An 83 g drone battery slides out rearward through a tunnel. Design the catch on the underside of its case. Datum: y rearward; heights measured down from the case's floor, mm.
- Case: flat underside, with two pegs of 1.5 diameter and 1 long at y = 18.5 and 28. The floor must not be pressed toward the cells.
- Tunnel floor: a keyway 10.8 wide. In it stands a sill from y = 43.5 to 46.5, its top 3.7 down. Ahead of the sill the floor is cut right through, 17 wide, from y = 14. There is no keyway in the tunnel's roof.
- The pack ends at y = 56, where a finger reaches it from below.
- Hold against a 30 g jolt, 24 N, and never open by a pull alone.
- One finger frees it with less than 10 N and draws the pack out.
- Snap home on insertion, and block a pack put in upside down.
- 60,000 a year.

A separate ABS moulding, welded under the case, leaves the case's floor whole, but keeps neither the tongue's push nor its leverage out of it. Its foot stands 3.5 mm proud and fits the keyway, so an inverted pack is blocked. A 0.6 mm chamfer at the heel lifts the foot onto the sill on the way in.

From the foot runs a tongue 10 mm wide and 1.8 mm thick. Its barb has a ramp in front for snapping in and a square face behind, which a pull can't cam open. The barb overlaps the sill by 0.8 mm, so 24 N presses on 8 mm², about 3 MPa.

Lifting the barb clear strains the root by about 1.4%. A rigid root would need 8 N at the pad. The foot is hollow, so its 1.6 mm rear wall gives too; I estimate 4 N, to be tested. The case's floor limits the lift, so a press beyond release does bear on it. Nor does the foot spare it: at 4 N on the pad, the foot's rear end levers against the floor, right under the cells, with about 12 N. As drawn, the lower cell lies on the floor, and the latch misses the need that the floor is not pressed toward the cells. Before it is made, that cell must be raised on two strips of 0.5 mm tape along its long edges, which I ask of the battery pack's designer; 1.1 mm stays free under the lid, and 0.4 mm under its lip. The floor is then still pressed toward the cells, so the need stays missed to the letter, but at a normal press it stops short of them. At about 6 N the tongue meets the floor behind the sill, and a harder press hardly adds to the lever: the foot's rear end then pushes with 18 N, and its front end, pulling with 12 N, takes back about 6 N of that. The 1 mm floor, held by walls 31 mm apart, rises about 0.034 mm per N, so by 12 x 0.034 = 0.4 mm. Beyond 6 N the tongue itself presses the floor too, near the case's rear wall, with about 1.4 N for each further newton. There the floor gives about 0.02 mm per N: 4 x 1.4 x 0.02 = 0.1 mm at 10 N, but 14 x 1.4 x 0.02 = 0.4 mm at 20 N, on top of what the foot lifts, so such a press may still reach the cells. The test must confirm this too.

Behind the sill the tongue steps down to a ribbed pad, and a lip at its end draws the pack out.

The part in CadQuery (millimetres):

```python
"""Battery latch. y is the brief's; z runs up, and the case's floor lies at z = 16.6. A tongue with a square barb, which a pull cannot cam open. A finger lifts its ribbed pad, at most as far as the case's floor, and draws the pack out by the lip."""

import cadquery as cq

WALL = 1.1
DRAFT = 0.7  # of walls, in degrees
TUNNEL_Y = (-26.3, 46.5)
PACK_Z = (16.6, 37.2)
LATCH_FOOT, LATCH_HALF, LATCH_Z, LATCH_T, LATCH_PEGS = (15, 32), 5, 13.1, 1.8, [(0, 18.5), (0, 28)]
HEEL_LEAD = 0.6  # the chamfer that lifts the foot onto the sill as the pack goes in
SILL_Y = 43.5
SILL_Z = 12.9
CATCH = 0.8
CATCH_PLAY = 0.25
PAD_Y = (48.6, 56)
PAD_DROP = 1.3


(heel, root), (pad, tip), face = LATCH_FOOT, PAD_Y, SILL_Y - CATCH_PLAY
top, low, barb, crank = LATCH_Z + LATCH_T, LATCH_Z - PAD_DROP, SILL_Z - CATCH, TUNNEL_Y[1] + 0.6

ribs = [p for k in range(3) for y in [pad + 0.4 + 1.7 * k] for p in ((y, low), (y + 0.4, low - 0.4), (y + 0.9, low - 0.4), (y + 1.1, low))]
under = [(heel, LATCH_Z + HEEL_LEAD), (heel + HEEL_LEAD, LATCH_Z), (face - 3, LATCH_Z), (face - 0.6, barb), (face, barb), (face, LATCH_Z), (crank, LATCH_Z), (pad, low), *ribs, (tip - 1.5, low), (tip - 1.4, low - 2), (tip, low - 2)]
over = [(tip, low + LATCH_T), (pad + 0.6, low + LATCH_T), (crank, top), (root, top), (root, PACK_Z[0]), (heel, PACK_Z[0])]
latch = (
    cq.Workplane("YZ")
    .polyline(under + over)
    .close()
    .extrude(LATCH_HALF, both=True)
    .edges("|X")
    .edges(cq.selectors.NearestToPointSelector((0, root, top)))
    .fillet(0.6)
    .edges("|X and (<Z or >Y)")
    .fillet(0.4)
)

# the foot is cored from below, and located by the case's two pegs
core_y = (heel + WALL, root - 1.6)
core = (
    cq.Workplane("XY", origin=(0, sum(core_y) / 2, LATCH_Z - 0.1))
    .placeSketch(cq.Sketch().rect(2 * (LATCH_HALF - WALL), core_y[1] - core_y[0]).vertices().fillet(0.5))
    .extrude(PACK_Z[0] - 1.2 - (LATCH_Z - 0.1), taper=DRAFT)
)
pegs = (
    cq.Workplane("XY", origin=(0, 0, LATCH_Z))
    .pushPoints(LATCH_PEGS)
    .circle(1.6 / 2)
    .extrude(PACK_Z[0] - LATCH_Z)
)

result = latch.cut(core).cut(pegs)
```
